Shielding gas reaches a laser weld through a jointed plastic hose, which a welder bends by hand. This piece carries the hose on the side of the welding head and connects it to the supply. The datum is midway between two screw threads on the head's flat, upright face.

- Threads: M4, 12 mm deep, 6 mm above and below the datum.
- The face ends 8 mm to the outer side, and a notch begins 17 mm above the datum.
- Gas axis: vertical, 16 mm to the outer side and 10 mm off the face.
- From above: a push-in fitting, G1/8, thread 6 mm long.
- From below: the hose's nipple, G1/8, thread 9 mm long, hexagon 15 mm across flats.
- The welder's hand pushes on the hose.
- 300 pieces a year.

Both fittings share one axis and one thread size, so a single G1/8 thread right through the block serves as port and passage. At 26 mm high the block holds 6 + 9 mm of fittings with 11 mm between them. It ends 4 mm below the notch.

The block measures 34 × 20 mm in plan. The gas axis lies in the middle of the 20 mm, which leaves 5 mm of metal round the thread. The nipple's hexagon is 17.3 mm over its corners, so it turns 1.3 mm clear of the head's face.

Two M4 screws pass straight through the 20 mm. One screw would let the block swing when somebody bends the hose. With 30 mm screws, 10 mm engage in the head.

It is milled from 6061-T6 bar, with 2 mm radii on the upright edges.

The model, in build123d:

```python
"""Gas block. The brief's datum lies at (-22, -33, -234); z points up, the outer side is toward -x, and the head's face looks toward -y."""

import math
from collections import namedtuple
from build123d import *

LEAD_IN = 0.5
DOWEL_FLOAT = 0.3  # the second dowel of a pair has so much room in its slot, toward the first and away from it
PIPE = 9.73  # G1/8
PITCH = {3: 0.5, 4: 0.7, 5: 0.8, 6: 1, 8: 1.25, PIPE: 0.907, 10: 1.5, 12: 1.75, 14: 2, 16: 2, 33: 2}
CLEAR = {3: 3.4, 4: 4.5, 5: 5.5, 6: 6.6, 8: 9, 10: 11, 12: 13.5, 14: 15.5, 16: 18}
CENTRE = ((0, 0),)
CUT = Mode.SUBTRACT


def top(z, x=0, y=0):
    return Plane((x, y, z), (1, 0, 0), (0, 0, 1))


def near(y, x=0, z=0):
    return Plane((x, y, z), (1, 0, 0), (0, -1, 0))


def outline(corners, radius=0):
    """A polygon of (u, v) or (u, v, corner radius)."""
    if sum(a[0] * b[1] - a[1] * b[0] for a, b in zip(corners, [*corners[1:], corners[0]])) < 0:
        corners = corners[::-1]
    points, turns = [Vector(*c[:2]) for c in corners], []
    for corner, before, p, after in zip(corners, [points[-1], *points], points, [*points[1:], points[0]]):
        r, a, b = corner[2] if len(corner) > 2 else radius, (before - p).normalized(), (after - p).normalized()
        half = math.radians(a.get_angle(b)) / 2
        turns.append([p + a * r / math.tan(half), p + (a + b).normalized() * (r / math.sin(half) - r), p + b * r / math.tan(half)] if r else [p])
    edges = []
    for turn, following in zip(turns, [*turns[1:], turns[0]]):
        edges += [Edge.make_three_point_arc(*turn)] if len(turn) > 1 else []
        edges += [Edge.make_line(turn[-1], following[0])] if (following[0] - turn[-1]).length > 1e-6 else []
    return Face(Wire(edges))


def panel(u0, u1, v0, v1, radius=0):
    return outline([(u0, v0), (u1, v0), (u1, v1), (u0, v1)], radius)


def stadium(u0, u1, r):
    with BuildSketch() as sketch:
        with Locations(((u0 + u1) / 2, 0)):
            SlotCenterToCenter(u1 - u0, 2 * r)
    return sketch.sketch.face()


def prism(plane, face, z0, z1, mode=Mode.ADD, draft=0):
    """Extrudes a face from z0 to z1 over a plane."""
    extrude(plane.offset(z0) * face, abs(z1 - z0), plane.z_dir * (z1 - z0), taper=draft, mode=mode)


def disc(plane, d, z0, z1, mode=Mode.ADD, at=CENTRE):
    with Locations(plane.offset(z0)), Locations(*at):
        Cylinder(d / 2, z1 - z0, align=(Align.CENTER, Align.CENTER, Align.MIN), mode=mode)


Holes = namedtuple("Holes", "name kind face d depth at fine", defaults=[CENTRE, 0])


def pitch_of(h):
    return h.fine or PITCH[h.d]


def dowel_slots(h):
    return [Pos(*at) * stadium(-DOWEL_FLOAT, DOWEL_FLOAT, h.d / 2) for at in h.at]


def machine(table):
    """Cuts a piece's hole table."""
    for h in table:
        if h.kind == "slot":
            for slot in dowel_slots(h):
                prism(h.face, slot, -h.depth, 0, CUT)
            continue
        disc(h.face, h.d, -h.depth, 0, CUT, h.at)
        if h.kind == "tap":
            disc(h.face, round(h.d - pitch_of(h), 1), -h.depth - 2 * pitch_of(h), 0, CUT, h.at)
        if h.kind == "way":
            with Locations(-h.face.offset(-h.depth)):
                Cone(h.d / 2, 0, 0.3 * h.d, align=(Align.CENTER, Align.CENTER, Align.MIN), mode=CUT)
        if h.kind in ("seat", "mouth", "sink"):
            lead = 0.53 * h.d if h.kind == "sink" else LEAD_IN
            with Locations(h.face), Locations(*h.at):
                Cone(h.d / 2, h.d / 2 + lead, lead, align=(Align.CENTER, Align.CENTER, Align.MAX), mode=CUT)


Block = namedtuple("Block", "outline z0 z1 holes")
HEAD = 66
GAS_BOLTS, GAS_PORT, GAS_Z = [(-22, -228), (-22, -240)], (-38, -43), (-247, -221)
GAS_BLOCK = Block(panel(-48, -14, -53, -HEAD / 2, 2), *GAS_Z, [
    Holes("gas way", "thread", top(GAS_Z[1], *GAS_PORT), PIPE, GAS_Z[1] - GAS_Z[0]),
    Holes("screw holes", "drill", near(-53), CLEAR[4], 20, GAS_BOLTS)])
block = GAS_BLOCK

with BuildPart() as piece:
    prism(Plane.XY, block.outline, block.z0, block.z1)
    machine(block.holes)

result = piece.part
```
